A robot's forearm rolls on a reducer whose screw pattern is too small for the forearm's wide root. An adapter is needed. Heights are from the reducer's carrier face, positive toward the forearm; angles are anticlockwise seen from the forearm.

- Carrier: 186 mm diameter, twelve M10 on a 144 mm circle, the first at 15°, 8 mm dowel at radius 72, 0°; 60 mm grease mouth in its centre, sealed by a 62 × 3 mm O-ring.
- Fixed reducer flange, 240 mm across, from −55 to −37, with screw heads up to −29. Cover it. The fixed case goes on round the carrier, 198 mm across, up to −10.
- Fixed housing face at −55, 286 mm across.
- Forearm root at +37: 200 mm spigot, 5 long; eight M12 at radius 131, 15° either side of 0, 90, 180 and 270°; 8 mm dowel at 45°.
- Old grease must drain sideways through an M14 × 1.5 plug.
- 6 mm gauge hole in the rim at 180°, height −28.
- Torque 2.9 kN m peak, tilting 3.6 kN m.
- 300 a year.

The part is round, highly stressed and full of threads, so I turn it from C45 bar and drill it. It is blackened.

A 19 mm web lies on the carrier and takes the twelve M10 screws. At about 37 kN each they hold 12 × 37 × 0.12 × 0.072 = 3.8 kN m by friction, above the peak torque. The 200 mm recess in front centres the forearm and gives the screw heads room.

The rim is 292 mm across, 3 mm beyond the housing's face all round. Its threads for the forearm are 23 mm deep. Behind the web it runs back as a skirt of 246 mm bore, which covers the reducer flange with 3 mm to spare and stops 2 mm short of the housing.

Grease collects in a well 56 mm wide and 15 mm deep. A duct inside the web leads it to the plug at 210°, midway between two carrier screws.

The part in FreeCAD (millimetres):

```python
"""J4 ring."""

import math
import FreeCAD as App
import Part
from FreeCAD import Vector

PITCH = {4: 0.7, 5: 0.8, 6: 1, 8: 1.25, 10: 1.5, 12: 1.75, 14: 1.5, 16: 2, 20: 2.5}  # M14 is the fine thread of the grease plugs
CLEARANCE = {4: 4.5, 5: 5.5, 6: 6.6, 8: 9, 10: 11, 12: 13.5, 16: 17.5, 20: 22}
DRILL_POINT, JIG_POINT = 140, 118
PLUG_M = 14
FACE_RING_D = 68
FACE_RING_DEPTH = 2.3
DUCT_D = 8
DOWEL_D = 8
DOWEL_HOLE = 13
ZERO_D, ZERO_L = 6, 8  # H7 holes for the gauge pins that J1 to J5 are zeroed with
J4_REDUCER = dict(nose=37, flange=18, carrier=186)  # TS 240 class: chosen for its bearing, which carries forearm, wrist and load
J4_R = 146
J4_FACE_X = -188
J4_CARRIER_X = J4_FACE_X - J4_REDUCER["flange"] - J4_REDUCER["nose"]
J4_ZERO_X = (-165, -215)  # gauge holes in the fixed housing and in this ring, in line when the forearm's roll, J4, is at zero
RING_BACK_X = -190
ROOT_X = -280
RING_WEB = 19
RING_SKIRT_D = 246
ROOT_PILOT_D = 200
RING_WELL_D, RING_WELL, RING_PORT_ANGLE = 56, 15, 210  # J4's grease leaves the carrier's mouth by this well and a duct to a plug in the ring's rim
ROOT_SCREW_R = 131
ROOT_SCREW_HALF = 15


def facing(point, normal):
    """The placement at point whose z runs along normal."""
    return App.Placement(point, App.Rotation(Vector(0, 0, 1), normal))


def ahead(x, y=0, z=0):
    """The plane at x that faces -x."""
    return facing(Vector(x, y, z), Vector(-1, 0, 0))


def above(z, x=0, y=0):
    return App.Placement(Vector(x, y, z), App.Rotation())


def polar(r, angle):
    return r * math.cos(math.radians(angle)), r * math.sin(math.radians(angle))


def ring(pcd, count, start=None):
    start = 180 / count if start is None else start
    return [polar(pcd / 2, start + k * 360 / count) for k in range(count)]


CENTRE = [(0, 0)]
FOREARM_RING = ring(144, 12)
FOREARM_DOWEL = (72, 0)
ROOT_RING = [polar(ROOT_SCREW_R, 90 * k + s * ROOT_SCREW_HALF) for k in range(4) for s in (-1, 1)]


def dowel(plane, at):
    return "ream", plane, [at], DOWEL_D, DOWEL_HOLE


def zero_hole(plane):
    return "gauge", plane, CENTRE, ZERO_D, ZERO_L


def turned(profile):
    """A profile of (radius, z), revolved about z."""
    points = [Vector(r, 0, z) for r, z in profile]
    face = Part.Face(Part.makePolygon(points + points[:1]))
    return face.revolve(Vector(0, 0, 0), Vector(0, 0, 1), 360)


def cutter(kind, d, depth):
    """The room that one hole or seat takes, with its mouth on z = 0."""
    r = d / 2
    if kind in ("tap", "ream"):
        core, more = ((d - PITCH[d]) / 2, 2 * PITCH[d]) if kind == "tap" else (r - 0.1, 1)
        wall = [(r, 0), (r, -depth), (core, -depth), (core, -depth - more), (0, -depth - more - core / math.tan(math.radians(DRILL_POINT / 2)))]
    elif kind in ("gauge", "step"):
        wall = [(r, 0), (r, -depth), (0, -depth - r / math.tan(math.radians(JIG_POINT / 2)))]
    else:
        wall = [(r, 0), (r, -depth), (0, -depth)]
    return turned([(0, 0), *wall])


def rooms(cuts):
    tools = []
    for kind, plane, at, d, depth in cuts.values():
        tool = cutter(kind, d, depth)
        for x, y in at:
            tools.append(tool.transformed((plane * above(0, x, y)).toMatrix()))
    return tools


RING_BACK, RING_FRONT = J4_CARRIER_X - RING_BACK_X, J4_CARRIER_X - ROOT_X
edge = 1
well_r, face_r, carrier_r = RING_WELL_D / 2, FACE_RING_D / 2, J4_REDUCER["carrier"] / 2
skirt_r, pilot_r = RING_SKIRT_D / 2, ROOT_PILOT_D / 2
RING_TURNED = [
    (0, RING_WELL),
    (well_r, RING_WELL),
    (well_r, FACE_RING_DEPTH + edge),
    (well_r + edge, FACE_RING_DEPTH),
    (face_r, FACE_RING_DEPTH),
    (face_r, edge),
    (face_r + edge, 0),
    (carrier_r, 0),
    (carrier_r, -4 + edge),
    (carrier_r + edge, -4),
    (skirt_r, -4),
    (skirt_r, RING_BACK + edge),
    (skirt_r + edge, RING_BACK),
    (J4_R - edge, RING_BACK),
    (J4_R, RING_BACK + edge),
    (J4_R, RING_FRONT - edge),
    (J4_R - edge, RING_FRONT),
    (pilot_r + edge, RING_FRONT),
    (pilot_r, RING_FRONT - edge),
    (pilot_r, RING_WEB),
    (0, RING_WEB),
]
RING_PORT = facing(Vector(*polar(J4_R, RING_PORT_ANGLE), RING_WEB / 2), Vector(*polar(1, RING_PORT_ANGLE), 0))
RING_CUTS = {
    "carrier": ("drill", above(RING_WEB), FOREARM_RING, CLEARANCE[10], RING_WEB),
    "root": ("tap", above(RING_FRONT), ROOT_RING, 12, 23),
    "carrier dowel": ("pin", above(RING_WEB), [FOREARM_DOWEL], DOWEL_D, RING_WEB),
    "root dowel": dowel(above(RING_FRONT), polar(ROOT_SCREW_R, 45)),
    "zero": zero_hole(ahead(-J4_R, 0, J4_CARRIER_X - J4_ZERO_X[1])),
    "plug": ("tap", RING_PORT, CENTRE, PLUG_M, 13),
    "step": ("step", RING_PORT * above(-16), CENTRE, DUCT_D + 4, 32),
    "duct": ("drill", RING_PORT * above(-48), CENTRE, DUCT_D, J4_R - 47 - RING_WELL_D / 2),
}
blank = turned(RING_TURNED)

result = blank.cut(rooms(RING_CUTS)).removeSplitter()
Part.show(result)
```
